Each suction port in a laser cutter's fume duct needs a shutter: 1800 a year. The port is 300 mm wide and 150 mm high with 20 mm corners, cut in a flat 2 mm sheet, and is shut from inside the duct. A pneumatic cylinder moves the shutter 50 mm straight off the port and presses it back with about 480 N. Its rod doesn't turn; it meets the port's centre at right angles and ends in a square of 8.2 mm, 2.8 mm long, with an M6 thread in its end. Hot dust and sparks pass by.

Sparks rule out a rubber seal, so the shutter closes metal on metal and relies on overlap. A plate of 330 x 180 mm laps the port by 15 mm on every side. Its 20 mm corners keep it clear of sharp points.

The sheet is DC01, 3 mm thick. That is 0.2 mm more than the length of the rod's square, so an M6 screw with a large washer, 6.4 x 18 x 1.6 mm, clamps the plate against the rod's shoulder and not against the end of the square. The washer is needed: a 10.5 mm button head alone laps the square hole by only 1 mm at the middle of each side, about 18 mm² in all, and a fully tightened screw's 9 kN would crush that lip at some 500 MPa. The square hole of 8.4 mm keeps the plate level on the non-turning rod, with one screw and no second fixing.

Opened by 50 mm, the gap round the port is about 2 x (300 + 150) x 50 = 45,000 mm², as much as the port itself, so the plate doesn't throttle the flow. Laser cutting makes outline and square hole in one pass.

CAD program (FreeCAD, mm):

```python
"""Damper."""

import FreeCAD as App
import Part
from FreeCAD import Vector

PORT = (300, 150)


def centred(width, height, thickness):
    return Part.makeBox(width, height, thickness, Vector(-width / 2, -height / 2, 0))


plate = centred(PORT[0] + 30, PORT[1] + 30, 3)
corners = [e for e in plate.Edges if abs(e.BoundBox.ZLength - 3) < 0.01]
plate = plate.makeFillet(20, corners)

result = plate.cut(centred(8.4, 8.4, 3))  # on the square of the rod
Part.show(result)
```
